The base of a bench robot is a box 490 mm deep and 118 high, and this part is its left side; 400 are needed a year. Measure x inward from its outer face, y from its front end and z from its underside. An 8 mm deck lies at z 110, its edge at x 10.3, and is located by a 4 mm dowel at x 20, y 440. Two cross plates 12 thick, centred at y 6 and 484, end in tongues from z 8 to 95.9 that reach x 15 and set the box square. Each tongue has an M5 thread at x 22 in its top and another in its underside. A bridge post, bringing about 190 N, stands against the outer face from y 390 to 490, with M8 bolts at y 411 and 474, z 23 and 103, and dowels at y 398, z 42 and y 484.5, z 86. Its cables enter at y 467, z 63 through a 20.6 mm bush. Rubber feet with M6 screws sit at x 31, y 30 and 460.

Everything runs along one length, so I extrude a section in 6063-T6 and saw it. The web is 7 mm. It thickens to 14 at the foot, which gives the lower M8 bolts full threads, and the upper two screw into the solid metal of the deck ledge. A 10 mm lip hides the deck's edge, and the ledge beside it reaches x 30. The foot is 45 wide and holds the rubber feet's threads.

An extruded surface can't set the box square. Ledge and foot therefore carry 1 mm of stock, and a seat is milled at each end, 20 long and 88 high. The tongue has 0.1 mm of play in it. M5 screws from above and below clamp each tongue, the upper heads sunk 6 mm so that the deck lies flat over them.

The deck's dowel is pressed in here, while the post's dowels slip into reamed holes. Two shallow grooves run along the outside.

CAD program (CadQuery, mm):

```python
"""Side member left. side is 1 at the right and -1 at the left; the outer face is x = 0. Each end has a milled seat for a cross member's tongue."""

import math
import cadquery as cq


def grid(across, along):
    return [(a, b) for a in across for b in along]


def pair(pitch, middle=0):
    return (middle - pitch / 2, middle + pitch / 2)


PITCH = {3: 0.5, 4: 0.7, 5: 0.8, 6: 1, 8: 1.25, 10: 1.5, 12: 1.75}
TAP_DRILL = {3: 2.5, 4: 3.3, 5: 4.2, 6: 5, 8: 6.8, 10: 8.5, 12: 10.2}
CLEAR = {3: 3.4, 4: 4.5, 5: 5.5, 6: 6.6, 8: 9}
COUNTERBORE = {3: 6.5, 4: 7.5, 5: 9.5, 6: 11}
DOWEL_IN = 8
DOWEL_TIGHT = 3.97
DOWEL_SLIP = 4.02
STOCK = 1  # left on an extrusion where a seat is milled
BASE_W, BASE_D, BASE_H = 660, 490, 118
BED = 8  # thickness of the deck
FEET = grid(pair(598), pair(430, BASE_D / 2))
SIDE_WEB, SIDE_RIB, SIDE_LIP, SIDE_LEDGE, SIDE_FOOT, SIDE_FOOT_T, LEDGE_Z = 7, 14, 10, 30, 45, 8, 96  # inside of the section
GROOVE_Z, GROOVE_W, GROOVE_DEEP = (23, 103), 8, 1.5
CROSS_T = 12
CROSS_SCREW_X = 308
CROSS_Y = pair(BASE_D - CROSS_T, BASE_D / 2)
TONGUE_SEAT = (40, LEDGE_Z - SIDE_FOOT_T, 6.5)
TONGUE_SEAT_X = 14.6
DECK_DOWELS = grid(pair(620), (440,))
POST_Y = 390
POST_BOLTS = grid((21, 84), GROOVE_Z)
POST_DOWELS = [(8, 42), (94.5, 86)]
POST_CABLE_Y = 77
POST_CABLE_Z = 63
CABLE_HOLE = 20.6


def drill_tip(d):
    """Length of the cone that a drill leaves."""
    return d / 2 / math.tan(math.radians(59))


def grooved(face, places, width, deep):
    """Corners that run up a face at a = face, with a groove at each place."""
    return [c for p in places for c in ((face, p - width / 2), (face - deep, p - width / 2 + deep), (face - deep, p + width / 2 - deep), (face, p + width / 2))]


DIE_R = 0.5
SIDE_SECTION = [(0, 0), *grooved(0, GROOVE_Z, GROOVE_W, GROOVE_DEEP), (0, BASE_H), (-SIDE_LIP, BASE_H), (-SIDE_LIP, BASE_H - BED, 0.3), (-SIDE_LEDGE, BASE_H - BED),
                (-SIDE_LEDGE, LEDGE_Z - STOCK), (-SIDE_WEB, LEDGE_Z - STOCK, 3), (-SIDE_WEB, GROOVE_Z[0] + 9, 3), (-SIDE_RIB, GROOVE_Z[0] + 9, 2), (-SIDE_RIB, SIDE_FOOT_T + STOCK),
                (-SIDE_FOOT, SIDE_FOOT_T + STOCK), (-SIDE_FOOT, 0)]


def handed(corners, side):
    return [(side * c[0], *c[1:]) for c in corners]


TONGUE_SEATS = grid((0, BASE_D), ((SIDE_FOOT_T + LEDGE_Z) / 2,))
side = -1

section = handed(SIDE_SECTION, side)
member = cq.Workplane("XZ").polyline([c[:2] for c in section]).close().extrude(-BASE_D)
for r in (0.3, DIE_R, 2, 3):
    corners = [c[:2] for c in section if (c[2] if len(c) > 2 else DIE_R) == r]
    member = (
        member.edges("|Y")
        .filter(lambda e: any(math.dist(c, (e.Center().x, e.Center().z)) < 1e-4 for c in corners))
        .fillet(r)
    )

length, width, radius = TONGUE_SEAT
seats = (
    cq.Workplane("YZ", origin=(-side * TONGUE_SEAT_X, 0, 0))
    .pushPoints(TONGUE_SEATS)
    .rect(length, width)
    .extrude(-side * (SIDE_FOOT - TONGUE_SEAT_X))
    .edges("|X")
    .fillet(radius)
)
member = member.cut(seats)

underside = cq.Workplane("XY")
ledge = cq.Workplane("XY", origin=(0, 0, BASE_H - BED))
outer_face = cq.Workplane("YZ")

cross = grid((side * (CROSS_SCREW_X - BASE_W / 2),), CROSS_Y)
feet = [(x - side * BASE_W / 2, y) for x, y in FEET if x * side > 0]
member = (
    member.copyWorkplane(ledge)
    .pushPoints(cross)
    .cboreHole(CLEAR[5], COUNTERBORE[5], 6, BASE_H - BED - LEDGE_Z)
    .copyWorkplane(underside)
    .pushPoints(cross)
    .circle(CLEAR[5] / 2)
    .cutBlind(SIDE_FOOT_T)
    .copyWorkplane(underside)
    .pushPoints(feet)
    .circle(6 / 2)
    .cutBlind(SIDE_FOOT_T + STOCK)
    .copyWorkplane(outer_face)
    .pushPoints([(POST_Y + y, z) for y, z in POST_DOWELS])
    .circle(DOWEL_SLIP / 2)
    .cutBlind(-side * SIDE_WEB)
)

for x, y in DECK_DOWELS:
    if x * side > 0:
        depth = DOWEL_IN + 1
        dowel_hole = (
            cq.Workplane("XZ", origin=(x - side * BASE_W / 2, y, BASE_H - BED))
            .polyline([(0, 0), (DOWEL_TIGHT / 2, 0), (DOWEL_TIGHT / 2, -depth), (0, -depth - drill_tip(DOWEL_TIGHT))])
            .close()
            .revolve(360, (0, 0, 0), (0, 1, 0))
        )
        member = member.cut(dowel_hole)

for y, z in POST_BOLTS:
    if z < LEDGE_Z:
        member = member.copyWorkplane(outer_face).pushPoints([(POST_Y + y, z)]).circle(8 / 2).cutBlind(-side * SIDE_RIB)
    else:
        # blind tapped hole, drilled two pitches deeper
        depth, drill = 13, TAP_DRILL[8]
        drilled = depth + 2 * PITCH[8]
        profile = [(0, 0), (0, 8 / 2), (depth, 8 / 2), (depth, drill / 2), (drilled, drill / 2), (drilled + drill_tip(drill), 0)]
        tapped_hole = (
            cq.Workplane("XY", origin=(0, POST_Y + y, z))
            .polyline(handed(profile, -side))
            .close()
            .revolve(360, (0, 0, 0), (1, 0, 0))
        )
        member = member.cut(tapped_hole)

if side < 0:
    member = (
        member.copyWorkplane(outer_face)
        .pushPoints([(POST_Y + POST_CABLE_Y, POST_CABLE_Z)])
        .circle(CABLE_HOLE / 2)
        .cutBlind(-side * SIDE_WEB)
    )

result = member
```
